- Shuts one end of the vibrating beam that smooths fresh concrete behind a screed.
- Datum: the rear lower edge of the beam's end.
- Beam: a 6063-T6 aluminium extrusion with two hollow cells and outer walls of 2.2 mm or more. Its hollow part is 50 mm high, 171 mm long at the sole and 195 mm from 46 mm up, with a sloping front. Open ribs stand above it.
- The sole glides on the finished surface, so nothing may reach below it.
- Motion: about 0.57 mm either way at 70 Hz, or 110 m/s².
- Room: 60 mm outward from the beam's end.
- Behind: a 2 mm stainless tab, bolted on after the cap. It lies flat on the beam's rear face and runs 35 mm past the beam's end.
- Wet concrete, daily hosing.
- 400 a year.

Water or mortar in the cells would add weight to a beam that has to float, so both cells are closed by one plate.

Vibration decides how it is held. In 3 mm 5052 the cap weighs about 74 g, and at 110 m/s² it pulls with 0.074 × 110 = 8 N. A few TIG tacks carry that, and sealant closes the gaps between them. This keeps the heat, and the loss of temper, small in the 2.2 mm walls. The tacks sit on the top edge and the sloping front. Along the sole and the rear edge there is only sealant, wiped flush, as a bead there would mark the concrete or hold the tab off the beam.

The outline follows the hollow part exactly: flat along the sole, up the sloping front, and straight across at 50 mm. With its lower edge level with the sole, it leaves no line in the surface. The ribs above are open anyway, and the cap stops below them. It is laser-cut, and as a flat plate it fits either end.

CAD program (CadQuery, mm):

```python
"""Beam cap. y runs forward and z up from the datum; x = 0 is halfway through the plate, 1.5 mm outward from the beam's end."""

import cadquery as cq

BEAM_Y = (-1650, -1487)
BEAM_NOSE = 32
BEAM_BOX = 50
CAP_T = 3

BEAM_W = BEAM_Y[1] - BEAM_Y[0]
BEAM_HULL = [(0, 0), (BEAM_W + 8, 0), (BEAM_W + BEAM_NOSE, BEAM_BOX - 4), (BEAM_W + BEAM_NOSE, BEAM_BOX)]
corners = BEAM_HULL + [(0, BEAM_BOX)]

plate = cq.Workplane("YZ").polyline(corners).close().extrude(CAP_T / 2, both=True)

result = plate
```
